We need the long side board under the upper level of a serving trolley. It joins two legs, holds the edge of the tray panel and keeps crockery from sliding off.

Datum: middle of the length, on the plane of the leg dowels, z = 0 at 28 mm above the tray's surface. Inside is +y.

Flat leg faces stand at x = ±334 and are usable from z = 0 down to -100. The legs' outer sides are at y = -17. Each leg has two 8 x 35 mm dowels, half their length proud, at z = -17 and -81. The panel's 5 mm thick tongue has its underside at z = -33 and reaches in to y = 6.5. Corner blocks bear on the inside at y = 11; their 4 x 30 mm screws enter the board by 15 mm at x = ±286, z = -59.5.

Goods passing beneath need everything above z = -137. Lifting the handle puts up to 14 N m on one end. Country style, damp summers and dry winters, 1,000 a year.

What loads this board is the handle lift, not the crockery. Two dowels 64 mm apart turn 14 N m into 14,000/64 = 220 N each, about 0.5 MPa on the glue round a dowel. That spacing calls for a deep end, so the board is 99 mm deep there, which still lands on the legs' flats.

It is oak, 22 mm thick, routed on both faces and bored at the ends in a jig. The lower edge is scalloped up to a depth of 77 mm in the middle. Four grooves, 3 mm wide and 4.5 mm deep, leave three rounded reeds on the front.

Inside, a groove 5.2 mm high and 5 mm deep takes the tongue with 0.2 mm for glue. Where it passes behind the top front groove, 12.5 mm of wood is left. Pilot holes of 2.8 mm are 16 mm deep, so the screws don't break through. The top edges are rounded to 6 mm.

CAD program (FreeCAD, mm):

```python
"""Long apron."""

import math

import FreeCAD as App
import Part
from FreeCAD import Vector

LEG_X = 355
LEG = 42
BOARD, SET_BACK = 22, 6  # thickness, and the step behind the leg's outer face
OFFSET = (LEG - BOARD) / 2 - SET_BACK
LONG = 2 * LEG_X - LEG
APRON_H = 99
APRON_EDGE = 6
SCALLOP_EDGE = 2
QUIRKS, QUIRK_FIRST, REED_PITCH, QUIRK_W, QUIRK_DEPTH, REED_R = 4, 27, 13, 3, 4.5, 4
LONG_SCALLOP = [(60, -77, 8), (73, -92, 18), (102, -92, 60), (142, -81, 80), (200, -100, 60), (253, -83, 70),
                (300, -APRON_H, 50)]
PANEL_GLUE = 0.2
GROOVE_DEPTH = 5
TONGUE = 5
GROOVE_W = TONGUE + PANEL_GLUE
TRAY_DROP = 33  # underside of the top panel's tongue below the apron's top
DOWEL_D = 8
DOWEL_L = 35
GLUE_ROOM = 1  # under the end of a dowel or tenon, so that it doesn't hold its joint open
DOWEL_HOLE = DOWEL_L / 2 + GLUE_ROOM
APRON_DOWELS = (-17, -81)
BRACE_W = 15
BRACE_H = 25
BRACE_SCREW = 62
BRACE_DROP = 47  # below the apron's top, so that a screwdriver clears the panel
SCREW_PILOT = 2.8
BRACE_SCREW_L = 30
EPS = 1e-4


def rounded(points):
    """A flat outline through (x, y, corner radius)."""
    corners = [Vector(x, y, 0) for x, y, _ in points]
    starts, ends, arcs = [], [], []
    for i, (x, y, radius) in enumerate(points):
        corner = corners[i]
        back = (corners[i - 1] - corner).normalize()
        ahead = (corners(i + 1) if callable(corners) else corners[(i + 1) % len(corners)]) - corner
        ahead.normalize()
        half_angle = back.getAngle(ahead) / 2
        reach = radius / math.tan(half_angle)
        start, end = corner + back * reach, corner + ahead * reach
        starts.append(start)
        ends.append(end)
        if radius:
            middle = corner + (back + ahead).normalize() * (radius / math.sin(half_angle) - radius)
            arcs.append(Part.Arc(start, middle, end).toShape())
        else:
            arcs.append(None)
    edges = []
    for i, arc in enumerate(arcs):
        edges.append(Part.LineSegment(ends[i - 1], starts[i]).toShape())
        if arc:
            edges.append(arc)
    return Part.Face(Part.Wire(edges))


def end_holes(length, heights):
    return [
        Part.makeCylinder(DOWEL_D / 2, DOWEL_HOLE, Vector(s * length / 2, 0, z), Vector(-s, 0, 0))
        for s in (-1, 1)
        for z in heights
    ]


def panel_groove(length, drop):
    return Part.makeBox(length, 2 * GROOVE_DEPTH, GROOVE_W, Vector(-length / 2, BOARD / 2 - GROOVE_DEPTH, -drop))


def apron_outline(length, scallop):
    half = scallop + [(length / 2, -APRON_H, 0), (length / 2, 0, 0)]
    return rounded(half + [(-x, z, r) for x, z, r in reversed(half)])


def apron_pilots(length):
    x = length / 2 + LEG / 2 + OFFSET - BOARD / 2 - BRACE_SCREW
    return [
        Part.makeCylinder(
            SCREW_PILOT / 2,
            BRACE_SCREW_L - BRACE_W + 1,
            Vector(s * x, BOARD / 2, -BRACE_DROP - BRACE_H / 2),
            Vector(0, -1, 0),
        )
        for s in (-1, 1)
    ]


length = LONG
scallop = LONG_SCALLOP

outline = apron_outline(length, scallop).rotated(Vector(0, 0, 0), Vector(1, 0, 0), 90)
apron = outline.translated(Vector(0, BOARD / 2, 0)).extrude(Vector(0, -BOARD, 0))

top_edges = [e for e in apron.Edges if e.CenterOfMass.z > -EPS and abs(e.CenterOfMass.y) > BOARD / 2 - EPS]
apron = apron.makeFillet(APRON_EDGE, top_edges)

scallop_edges = [
    e for e in apron.Edges
    if abs(e.CenterOfMass.y) > BOARD / 2 - EPS and e.CenterOfMass.z < -2 * APRON_H / 3
]
apron = apron.makeFillet(SCALLOP_EDGE, scallop_edges)

quirks = [
    Part.makeBox(
        length,
        2 * QUIRK_DEPTH,
        QUIRK_W,
        Vector(-length / 2, -BOARD / 2 - QUIRK_DEPTH, -QUIRK_FIRST - i * REED_PITCH - QUIRK_W / 2),
    )
    for i in range(QUIRKS)
]
apron = apron.cut(quirks)

reeds_low = -QUIRK_FIRST - (QUIRKS - 1) * REED_PITCH - QUIRK_W
reeds_high = QUIRK_W - QUIRK_FIRST
reed_edges = [
    e for e in apron.Edges
    if e.Length > length - EPS
    and e.CenterOfMass.y < -BOARD / 2 + EPS
    and reeds_low < e.CenterOfMass.z < reeds_high
]
apron = apron.makeFillet(REED_R, reed_edges)

apron = apron.cut([panel_groove(length, TRAY_DROP)] + end_holes(length, APRON_DOWELS) + apron_pilots(length))

result = apron
Part.show(result)
```
